We need the slanting braces for the runway truss of a gantry loader. The truss has two level chords whose facing sides are flat, 203.2 mm wide over 6 mm corner radii, and 616.8 mm apart. One panel is 2,038.9 mm long between its end uprights, and four braces zigzag through it from chord to chord. A wheel load on top puts up to 13.5 kN of shear through the panel, either way as the bridge passes. Nothing may stand out beyond the chords' sides. The hall is damp and full of clay dust, so hollow parts need closed ends. We use 96 a year.

Four braces in 2,038.9 mm leave 509.7 mm each, and that sets the angle. At 57° the run is 616.8/tan 57° = 401 mm, and a 76.2 mm deep tube covers 91 mm of chord, 491 in all. That leaves 18 mm between neighbours for the weld. A 101.6 mm tube would need 522 mm and overlap; so would 45°.

The piece is S235 tube, 76.2 x 177.8 x 3.175, sawn to parallel mitres 735 mm apart along its axis. The 177.8 side lies across the truss and leaves 6 mm of flat chord on each side for a fillet weld. The force is 13.5/sin 57° = 16 kN on about 1,550 mm², some 10 N/mm², so the joints decide the size and not the stress. A 7 mm hole at mid-length lets hot air out while the ends are welded. Left open it would let damp and clay dust in, so it is welded shut once the brace is cold, before painting. The model shows the brace as it goes to the welder, with the hole open.

The model, in build123d:

```python
"""Back diagonal."""

import math
from build123d import *

THIN = 3.175
VENT = 7  # hole in each tube that welding closes; welded shut once the tube is cold, before painting
CHORD = 101.6
LEG_TOP, TRUSS_TOP = 2700, 3520
RISE = TRUSS_TOP - LEG_TOP - 2 * CHORD
BACK_DIAGONAL = (76.2, 177.8)
BACK_ANGLE = 57
X = Vector(1, 0, 0)
UP = (Align.CENTER, Align.CENTER, Align.MIN)
BOTH = (-1, 1)


def drill(diameter, depth, way, points):
    """Holes from each point along the way, in the piece being built."""
    with Locations(*[Plane(point, z_dir=way).location for point in points]):
        Cylinder(diameter / 2, depth, align=UP, mode=Mode.SUBTRACT)


def tube(width, height, wall, length, vent=True):
    """Rectangular hollow section along z, with corners of twice its wall."""
    with BuildPart() as part:
        with BuildSketch():
            RectangleRounded(width, height, 2 * wall)
            RectangleRounded(width - 2 * wall, height - 2 * wall, wall, mode=Mode.SUBTRACT)
        extrude(amount=length)
        if vent:
            drill(VENT, wall, X, [(-width / 2, 0, length / 2)])
    return part.part


def diagonal(width, depth, angle):
    length, slope = RISE / math.sin(math.radians(angle)), math.tan(math.radians(90 - angle))
    with BuildPart() as part:
        with Locations((0, 0, -length)):
            add(tube(width, depth, THIN, 2 * length))
        for end in BOTH:
            split(bisect_by=Plane((0, 0, end * length / 2), z_dir=(end * slope, 0, -end)))
    return part.part


result = diagonal(*BACK_DIAGONAL, BACK_ANGLE)
```
